A drone's propeller sits on the cap of an outrunner motor. The shaft centres both and holds the cap down in its bearings. Depths are measured from the propeller's seat on the cap.

- Cap: a 12 mm bore from 2 to 14.4 deep, with a 0.8 mm chamfer at its top and a 16.2 mm counterbore above it.
- Propeller: a 10 mm centring bore, 6 high, under a 2.5 mm clamp plate with a 10.3 mm hole.
- Bearings, 12 mm bore: at 15 to 21 and 41 to 47 deep. They are fitted from below.
- A 2.5 mm shim lies under the lower bearing, and the shaft must be secured under that.
- Fixed parts begin 56 deep.
- The cap pulls up with 118 N. The propeller's torque goes from cap to magnet ring and not through the shaft.
- Speed is up to 4,700 rpm, in damp and dusty air.
- 1,200 are needed a year.

The shaft carries pull and side load but no drive torque, so it needs no key or flat. It is turned from 420 stainless, hardened, and ground where bearings and cap sit.

A 16 mm head lies on the cap's shoulder, so the cap pulls against solid steel and not only against a press fit. The head ends 0.1 below the propeller's seat, which lets the propeller rest on the cap alone. Above it a 9.97 pilot centres the blades.

The cap's seat is 12.03 for a press fit, while the bearing length is a plain 12, so the bearings slide on from below without crossing the tight part.

A groove 11.5 across takes a circlip under the shim. Its shoulder of 9.2 mm² sees 118 / 9.2 = 13 MPa. A 7 mm bore, 46 deep, removes a third of the section there but only an eighth of its bending stiffness.

CAD program (CadQuery, mm):

```python
"""Rotor shaft. z points up, and the propeller's seat on the cap lies at z = 89, so a depth is 89 - z."""

import cadquery as cq

LEAD_IN = 0.5
ROTOR_BEARING = (12, 24, 6)  # 6901
ROTOR_BEARING_Z = (42, 68)
SHIM_L = 2.5
CAP_TOP = 89
CAP_NOSE_Z = 74.6
SHAFT_LOW, SHAFT_HEAD_D, SHAFT_HEAD_H, SHAFT_TOP, PRESS = 36.5, 16, 2, 100, 0.03
SHAFT_BORE, SHAFT_BORE_DEPTH = 7, 46
PILOT_PLAY = 0.03
PROP_PILOT = 10


def groove(d, low, high, outer):
    """Turns a groove between diameters d and outer."""
    return cq.Workplane("XY").workplane(offset=low).circle(outer / 2).circle(d / 2).extrude(high - low)


SHIM_Z = ROTOR_BEARING_Z[0] - SHIM_L
SHAFT_R, SHAFT_NECK = ROTOR_BEARING[0] / 2, CAP_TOP - SHAFT_HEAD_H
PILOT_R = (PROP_PILOT - PILOT_PLAY) / 2
SHAFT_GROOVE = (11.5, SHIM_Z - 1.1, SHIM_Z)  # for a DIN 471 circlip 12 x 1
SHAFT_PROFILE = [(0, SHAFT_LOW), (SHAFT_R - LEAD_IN, SHAFT_LOW), (SHAFT_R, SHAFT_LOW + LEAD_IN), (SHAFT_R, CAP_NOSE_Z), (SHAFT_R + PRESS / 2, CAP_NOSE_Z + LEAD_IN), (SHAFT_R + PRESS / 2, SHAFT_NECK - LEAD_IN),
                 (SHAFT_R + LEAD_IN, SHAFT_NECK), (SHAFT_HEAD_D / 2, SHAFT_NECK), (SHAFT_HEAD_D / 2, CAP_TOP - 0.1), (PILOT_R, CAP_TOP - 0.1), (PILOT_R, SHAFT_TOP - 1), (PILOT_R - 1, SHAFT_TOP), (0, SHAFT_TOP)]

bore = cq.Workplane("XY").workplane(offset=SHAFT_LOW).circle(SHAFT_BORE / 2).extrude(SHAFT_BORE_DEPTH)

result = (
    cq.Workplane("XZ")
    .polyline(SHAFT_PROFILE)
    .close()
    .revolve(360, (0, 0, 0), (0, 1, 0))
    .cut(groove(*SHAFT_GROOVE, SHAFT_HEAD_D))
    .cut(bore)
)
```
